- Cross member at the bottom of a welded equipment cabinet that stands on a robot base.
- Datum: the cabinet's centre line, and the plane on which it stands.
- Two steel side rails, 30 mm square, rest on that plane with their inner faces at ±258.5 mm. The bar ties them together.
- The base offers pads 40 mm square at ±190 mm, each with an M10 thread. M10 × 30 screws come from above. The pads' places scatter by a few tenths after welding.
- A 5 mm floor plate lies on top of the bar.
- Three stand in a row, 300 mm apart. The outer two rest on pads; the middle one only ties the rails and carries the floor.
- Load: 1,000 N on one bar, half from each rail.
- 150 a year.

This is a short beam that brings the rails' load inward to the pads. Flat S235 bar, 50 × 10, sawn to 517 mm, fills the gap between the rails and is welded to them.

Each rail brings 500 N, and its face lies 68.5 mm outside the bolt. At the bolt hole the section is (50 − 11) × 10² / 6 = 650 mm³, so the stress is 500 × 68.5 / 650 = 53 MPa, under a quarter of yield. The 50 mm width covers the whole pad.

The two holes are 11 mm, which gives each M10 screw 0.5 mm all round for the scatter of two welded frames. They are drilled in a jig before welding. I drill the middle bar too, although no screw goes there, so that the shop has one part and nobody can weld in the wrong one.

The part in FreeCAD (millimetres):

```python
"""Foot bar. Lies on the base's module pads."""

import FreeCAD as App
import Part
from FreeCAD import Vector

CLEAR = {2: 2.4, 3: 3.4, 4: 4.5, 5: 5.5, 6: 6.6, 8: 9, 10: 11}
WIDTH = 580
POST_AT = (600, 380)
TUBE = 30
SKIN_T = 1.5
INSIDE_W = WIDTH - 2 * SKIN_T
END_RAIL = INSIDE_W - 2 * TUBE
FOOT_BAR = (50, 10)


def foot_bar_holes():
    return [
        Part.makeCylinder(CLEAR[10] / 2, FOOT_BAR[1] + 1, Vector(way * POST_AT[1] / 2, 0, -0.5))
        for way in (-1, 1)
    ]


bar = Part.makeBox(END_RAIL, *FOOT_BAR, Vector(-END_RAIL / 2, -FOOT_BAR[0] / 2, 0))
bar = bar.cut(foot_bar_holes())

result = bar
Part.show(result)
```
